Front shell of a pool robot, seen by every buyer and left in the sun. Sizes in mm: x from the middle, y rearward from the front axle, z from the floor.

- Chassis: a flange with its faces at z 165.4 and 168 runs round inside the front. Two upright tabs, 2.6 thick, have their front faces at y 18 and take screws at x ±161, z 177.
- Top cover: its front edge runs from y -29 in the middle to y 48 at x ±130. A 21 wide slot at x 67 leads back to a cable grommet with a 20 neck at (67, 3), seated at z 245. The nose must close that slot.
- Side shell and handle: their edge runs through y, z = (79, 140), (51, 185), (33, 209) and (7, 229).
- Tracks: from x ±171 outward, with tops at z 149.

The wet robot, 15 kg, may strike a step at 0.19 m/s. Quantity: 60,000 a year.

Sunlight chooses ASA, which keeps its colour without paint. The knock is mild: 0.5 x 15 x 0.19² = 0.27 J, and a curved wall of 2.6 mm can flex to take it.

The mould opens forward, so everything inside points that way. Two forks at x ±60, each 16 mm wide, slide over the chassis flange with 0.2 mm above and below it at the wall, and 0.26 mm at their tapered tips. Two long bosses meet the tabs and take 3.5 mm screws from behind. The nose is pushed on and needs only those two, with no screw in its face.

Its lower edge arches over the tracks with about 3 mm to spare. The seam to the side shell is 0.5 mm along y; that to the top cover, whose edge leans back as it rises, grows along y from 0.55 mm in the middle to about 0.9 mm at its outer ends. Square to the edge, both narrow to about 0.2 mm where they slant most, by the handle's root and at the outer ends of the top cover's edge. A tongue 20.4 mm wide fills the cover's cable slot, its end hollowed to fit the grommet's neck. The tongue goes no higher than the grommet's seat at z 245: if it followed the roof all the way, the corner of that end at x 57 would stand 1.3 mm above the seat and lift the grommet's flange. Cut level, that corner is still 1.8 mm thick. A slot of 50 x 6.5 mm, over a small lip, crosses the front at z 122.

CAD program (build123d, mm):

```python
"""Nose."""

import functools
import math
from build123d import *

DRAFT, FINE_DRAFT = 1, 0.6
PILOT = {4.2: 3.3, 3.5: 2.7, 2.9: 2.3}  # cored holes for thread-forming screws
BOSS = {4.2: 8.6, 3.5: 7.2, 2.9: 6}
WALL = 2.6  # nose, top cover and lid
SHELL_WALL = 3  # side shell
SEAM = 0.5  # gap between two shells, along y
WAIST_Y = 110  # where the body is widest
FULLNESS = 3.3  # of the plan's front: 2 would be an ellipse
HULL = [(90, 190.5, -61, 340, 3.3), (125, 189, -59, 338, 3.2), (160, 186, -56, 335, 3), (190, 179, -52, 331, 2.85), (215, 172, -47, 328, 2.8), (240, 163, -41, 325, 2.8),
        (270, 149, -32, 319, 2.7), (310, 124, -18, 308, 2.6)]  # z, half width, front, rear, fullness of the rear
ROOF = [(-80, 189, 2, 0), (-47, 216, 3, 0), (-20, 235, 9, 0), (10, 255, 17, 0), (40, 276, 25, 0), (65, 289, 30, 0), (95, 293, 34, 0), (125, 293, 35, 0), (160, 288, 34, 0),
        (190, 283, 29, 9), (240, 277, 20, 11), (275, 271, 15, 11), (300, 264, 11, 8), (330, 251, 8, 3), (355, 236, 6, 0)]  # y, crown, its fall at ROOF_SPAN, height of the spine
ROOF_SPAN, ROOF_POWER = 150, 2.4
SPINE_TOP, SPINE_FOOT = 42, 70  # half widths of the raised spine over the lid's duct
SHOULDER_R = 7
NOSE_SEAM = [(79, 140), (70, 161), (51, 185), (33, 209)]  # y, z
CHIN = [(0, 100), (86, 103), (120, 106), (141, 113), (152, 126), (161, 145), (170, 153)]  # x, z of the nose's lower edge
ARCH = [(-25, 154), (20, 150.5), (79, 140)]  # y, z of the nose's edge over the track
SMILE = [(0, 114, 1.6), (45, 116, 1.6), (80, 122, 1.3), (108, 131, 0.6), (128, 139, -0.6)]  # x, z, how far the lip under the slot stands out
SLOT_W, SLOT_H, SLOT_Z = 50, 6.5, 122
COVER_SEAM = [(0, -29), (50, -24), (82, -12), (107, 7), (121, 24), (130, 48)]  # x, y between nose and top cover
HANDLE_LEAN = 30
HANDLE_ROOT = 195  # height of the root along the lean
HANDLE = [(0, 256.5, 123.3, 152.5, 10, 10.5, 0), (40, 255.7, 123.2, 154, 10, 10.5, 3), (75, 253, 123, 159, 10, 11, 6), (102, 248, 122.7, 166, 10, 12, 14), (122, 240, 122.4, 173, 10, 13, 26),
          (137, 227.5, 122, 179, 12, 15, 42), (148, 212, 121.4, 186, 17, 17, 62), (156, HANDLE_ROOT, 121, 192, 22, 22, 90)]  # x, height, front, rear, depth in front and behind, slope of the section
HANDLE_NOTCH_X = 130  # nose and top cover are cut away outside this, round the handle's roots
GROMMET = (67, 3, 245)  # its seat
GROMMET_D = 33
GROMMET_NECK = 20
TUB_WALL = 2.6
FLANGE_Z = 168
NOSE_SCREW, NOSE_FORK_X = (161, 18, 177), 60


def table(rows, t):
    """The row at t, on curves that pass through the given rows and never overshoot them."""
    t = min(max(t, rows[0][0]), rows[-1][0])
    k = max(i for i in range(len(rows) - 1) if rows[i][0] <= t)
    rate = lambda i, c: (rows[i + 1][c] - rows[i][c]) / (rows[i + 1][0] - rows[i][0])

    def slope(i, c):
        p, q = rate(max(i - 1, 0), c), rate(min(i, len(rows) - 2), c)
        return 2 * p * q / (p + q) if p * q > 0 else 0

    h = rows[k + 1][0] - rows[k][0]
    u = (t - rows[k][0]) / h
    return [(1 + 2 * u) * (1 - u) ** 2 * rows[k][c] + u * (1 - u) ** 2 * h * slope(k, c) + u * u * (3 - 2 * u) * rows[k + 1][c] + u * u * (u - 1) * h * slope(k + 1, c) for c in range(1, len(rows[0]))]


def steps(a, b, n):
    return [a + (b - a) * k / n for k in range(n + 1)]


def sin(a):
    return math.sin(math.radians(a))


def cos(a):
    return math.cos(math.radians(a))


def tan(a):
    return math.tan(math.radians(a))


def both(points):
    """A half outline, from the middle outward, with its mirror image."""
    return [(-p[0], *p[1:]) for p in points[::-1] if p[0]] + list(points)


def moved(points, du=0.0, dv=0.0):
    return [(u + du, v + dv) for u, v in points]


def outline(*runs):
    """A closed face in XY. A tuple is a corner, a list is a smooth curve through its points."""
    edges, ends = [], []
    for run in runs:
        points = [Vector(*p) for p in (run if isinstance(run, list) else [run])]
        if ends and (ends[-1] - points[0]).length > 1e-6:
            edges.append(Edge.make_line(ends[-1], points[0]))
        if len(points) > 1:
            edges.append(Edge.make_three_point_arc(*points) if len(points) == 3 else Edge.make_spline(points))
        ends += [points[0], points[-1]]
    if (ends[-1] - ends[0]).length > 1e-6:
        edges.append(Edge.make_line(ends[-1], ends[0]))
    face = Face(Wire(edges))
    return face if face.normal_at().Z > 0 else -face


def through(face, axis, start=-400, end=400):
    """The face, drawn in the two other coordinates, extruded along an axis."""
    plane, way = {"x": (Plane.YZ.offset(start), (1, 0, 0)), "y": (Plane.XZ.offset(-start), (0, 1, 0)), "z": (Plane.XY.offset(start), (0, 0, 1))}[axis]
    return Solid.extrude(plane * face, Vector(way) * (end - start))


def block(x0, x1, y0, y1, z0, z1):
    return Solid.make_box(abs(x1 - x0), abs(y1 - y0), abs(z1 - z0), Plane((min(x0, x1), min(y0, y1), min(z0, z1))))


def curve(points, closed=False):
    return Edge.make_spline(points, periodic=closed, parameters=[float(k) for k in range(len(points) + closed)])


def box(u0, u1, v0, v1):
    return [(u0, v0), (u1, v0), (u1, v1), (u0, v1)]


def rounded(points, r=0.0, grow=0.0):
    """A polygon as a face, its corners rounded by r and its sides moved outward by grow."""
    points = [Vector(*p) for p in points]
    if sum(a.cross(b).Z for a, b in zip(points, points[1:] + points[:1])) < 0:
        points.reverse()
    runs = []
    for before, at, after in zip(points[-1:] + points[:-1], points, points[1:] + points[:1]):
        a, b = (at - before).normalized(), (after - at).normalized()
        turn = math.atan2(a.cross(b).Z, a.dot(b))
        out = Vector(a.Y + b.Y, -a.X - b.X).normalized()
        corner, radius = at + out * (grow / math.cos(turn / 2)), r + grow * math.copysign(1, turn)
        leg, rise = radius * math.tan(abs(turn) / 2), math.copysign(radius * (1 / math.cos(turn / 2) - 1), turn)
        runs.append([tuple(corner - a * leg), tuple(corner - out * rise), tuple(corner + b * leg)] if r else tuple(corner))
    return outline(*runs)


def lofted(axis, *sections):
    """Straight walls from section to section; each is (place along the axis, face)."""
    planes = {"x": Plane.YZ.offset, "y": lambda at: Plane.XZ.offset(-at), "z": Plane.XY.offset}
    return Solid.make_loft([planes[axis](at) * face.outer_wire() for at, face in sections], ruled=True)


def tapered(points, axis, start, end, r=0.0, grow=0.0, draft=DRAFT):
    """A polygon extruded with draft: it narrows from start to end."""
    return lofted(axis, (start, rounded(points, r, grow)), (end, rounded(points, r, grow - abs(end - start) * tan(draft))))


def post(at, way, d, length, draft=FINE_DRAFT):
    """A round post or core pin, d across at its foot, that narrows along its way."""
    plane = Plane(at, z_dir=way)
    return Solid.make_cone(d / 2, d / 2 - length * tan(draft), length, plane) if draft else Solid.make_cylinder(d / 2, length, plane)


def rod(at, way, d, length):
    return post(at, way, d, length, 0)


def boss(mouth, way, screw, length):
    """A screw boss from its mouth to the wall that carries it."""
    return post(mouth, way, BOSS[screw], length, -FINE_DRAFT)


def pilot(mouth, way, screw, depth):
    """The cored hole for a thread-forming screw, with its lead-in."""
    return post(mouth, way, PILOT[screw] + 0.1, depth) + Solid.make_cone(PILOT[screw] / 2 + 0.6, PILOT[screw] / 2 - 0.2, 0.8, Plane(Vector(mouth) - Vector(way) * 0.1, z_dir=way))


def pair(places):
    """Places on the +x side, and the same on the other."""
    return [(side * p[0], *p[1:]) for p in places for side in (1, -1)]


def mirrored(*solids):
    return [*solids, *(s.mirror(Plane.YZ) for s in solids)]


Y = Vector(0, 1, 0)
Z = Vector(0, 0, 1)


def hull_row(z, wall, rear):
    """Half width, reach from the waist and fullness of the front or the rear at a height."""
    low, row, high = (table(HULL, z + dz) for dz in (-1, 0, 1))
    inset = [wall * math.hypot(1, (b - a) / 2) for a, b in zip(low, high)]
    return (row[0] - inset[0], row[2] - WAIST_Y - inset[2], row[3]) if rear else (row[0] - inset[0], WAIST_Y - row[1] - inset[1], FULLNESS)


def hull_point(angle, z, wall=0.0):
    """The point of the body's side at an angle from the rear, seen from above."""
    half, reach, full = hull_row(z, wall, cos(angle) > 0)
    r = (abs(sin(angle) / half) ** full + abs(cos(angle) / reach) ** full) ** (-1 / full)
    return Vector(r * sin(angle), WAIST_Y + r * cos(angle), z)


def hull_y(x, z, wall=0.0, way=-1):
    half, reach, full = hull_row(z, wall, way > 0)
    return WAIST_Y + way * reach * (1 - abs(x / half) ** full) ** (1 / full)


def roof_z(x, y, wall=0.0):
    if wall:
        return roof_z(x, y) - wall * math.hypot(1, (roof_z(x + 2, y) - roof_z(x - 2, y)) / 4, (roof_z(x, y + 2) - roof_z(x, y - 2)) / 4)
    crown, fall, spine = table(ROOF, y)
    flank = min(max((SPINE_FOOT - abs(x)) / (SPINE_FOOT - SPINE_TOP), 0), 1)
    return crown - fall * abs(x / ROOF_SPAN) ** ROOF_POWER + spine * flank * flank * (3 - 2 * flank)


@functools.cache
def hull(wall=0.0):
    return Solid.make_loft([Wire(curve([hull_point(a, z, wall) for a in steps(0, 360, 36)[:-1]], closed=True)) for z in steps(HULL[0][0], HULL[-1][0], 8)])


@functools.cache
def under_roof(wall=0.0):
    sections = []
    for y in steps(ROOF[0][0], ROOF[-1][0], 22):
        top = curve([Vector(x, y, roof_z(x, y, wall)) for x in steps(-196, 196, 28)])
        corners = [top @ 1, Vector(196, y, 60), Vector(-196, y, 60), top @ 0]
        sections.append(Wire([top, *(Edge.make_line(a, b) for a, b in zip(corners, corners[1:]))]))
    return Solid.make_loft(sections)


@functools.cache
def skin(wall=0.0):
    """The body with its rounded shoulder; with a wall, the room inside it."""
    body = (hull(wall) & under_roof(wall)).solid()
    return body.fillet(SHOULDER_R - wall, [e for e in body.edges() if e.bounding_box().min.Z > 150])


@functools.cache
def white_shell():
    """The skin with its wall, open below."""
    (out_base, *outside), (in_base, *inside) = (skin(w).faces().sort_by(Axis.Z) for w in (0.0, WALL))
    return Solid(Shell([*outside, *inside, Face(out_base.outer_wire(), [in_base.outer_wire()])]))


def leaning(across, height):
    """y and z of a place in the handle's own frame."""
    return across * cos(HANDLE_LEAN) - height * sin(HANDLE_LEAN), across * sin(HANDLE_LEAN) + height * cos(HANDLE_LEAN)


ROOT_FRONT = leaning(HANDLE[-1][2], HANDLE_ROOT)
NOSE_EDGE = [*NOSE_SEAM, ROOT_FRONT]
GROMMET_SLOT = GROMMET_NECK / 2 + 0.5  # half width of the slot through which the cable enters the top cover


def pedestal():
    """The grommet's seat, where it stands above the roof, with its room below."""
    x, y, z = GROMMET
    return post((x, y, z), -Z, GROMMET_D + 2, 22, -2), post((x, y, z - WALL), -Z, GROMMET_D + 2 - 2 * WALL, 30, -2)


lip = []
for x, z, proud in both(SMILE):
    low = table(CHIN, abs(x))[0] - 3
    lip.append(Wire.make_polygon([(x, hull_y(x, h) + dy, h) for h, dy in ((low, 0.25 - proud * 0.6), (z, -proud), (z + 4.5, 0.7), (z + 4.5, 1.6), (low, 1.6))]))
seat, room = pedestal()
gx, gy, gz = GROMMET
sx, sy, sz = NOSE_SCREW
behind = outline(moved(NOSE_EDGE, -SEAM), leaning(HANDLE[-1][2] - 5.5, HANDLE_ROOT + 25), (120, 300), (120, 80), (NOSE_SEAM[0][0] - SEAM, 80))
with BuildPart() as nose:
    add(white_shell())
    add(through(outline(both(moved(COVER_SEAM, 0, -SEAM))[::-1], (-COVER_SEAM[-1][0], 100), (-200, 100), (-200, -90), (200, -90), (200, 100), (COVER_SEAM[-1][0], 100)), "z"), mode=Mode.INTERSECT)
    add(Solid.make_loft(lip))
    add(mirrored(through(behind, "x", HANDLE_NOTCH_X - 1, 200)), mode=Mode.SUBTRACT)
    add(through(outline(both(CHIN), (CHIN[-1][0], 80), (-CHIN[-1][0], 80)), "y"), mode=Mode.SUBTRACT)
    add(mirrored(through(outline(ARCH, (120, 80), (-25, 80)), "x", CHIN[-1][0] - 2, 200)), mode=Mode.SUBTRACT)
    tongue = block(gx - GROMMET_SLOT + 0.3, gx + GROMMET_SLOT - 0.3, gy - 30, gy - 4, 200, gz)  # closes the top cover's cable slot, and stays below the grommet's flange
    add((((under_roof() - under_roof(WALL)) & tongue) + ((seat & tongue) - under_roof(WALL / 2)) - room - rod((gx, gy, 200), Z, GROMMET_NECK, 80)) & block(0, 100, table(COVER_SEAM, gx)[0] - 6, 20, 200, 300))
    forks = [tapered(box(x - 8, x + 8, z, z + 2), "y", -60, hull_y(x, FLANGE_Z, SHELL_WALL) + 6, draft=FINE_DRAFT) for x, _ in pair([(NOSE_FORK_X, 0)]) for z in (FLANGE_Z + 0.1, FLANGE_Z - TUB_WALL - 2.1)]
    add(Compound([*mirrored(boss((sx, sy, sz), -Y, 3.5, 35)), *forks]) & hull(WALL / 2))
    add(mirrored(pilot((sx, sy, sz), -Y, 3.5, 19)), mode=Mode.SUBTRACT)
    add(through(rounded(box(-SLOT_W / 2, SLOT_W / 2, SLOT_Z - SLOT_H / 2, SLOT_Z + SLOT_H / 2), 1.2), "y", -80, -40), mode=Mode.SUBTRACT)
    dimple = outline([(-SLOT_W, SLOT_Z - 1), (0, SLOT_Z + SLOT_H / 2 + 2), (SLOT_W, SLOT_Z - 1)], [(SLOT_W, SLOT_Z - 1), (0, SLOT_Z - SLOT_H / 2 - 0.8), (-SLOT_W, SLOT_Z - 1)])
    add(through(dimple, "y", -80, -40) - hull(0.8), mode=Mode.SUBTRACT)

result = nose.part
```
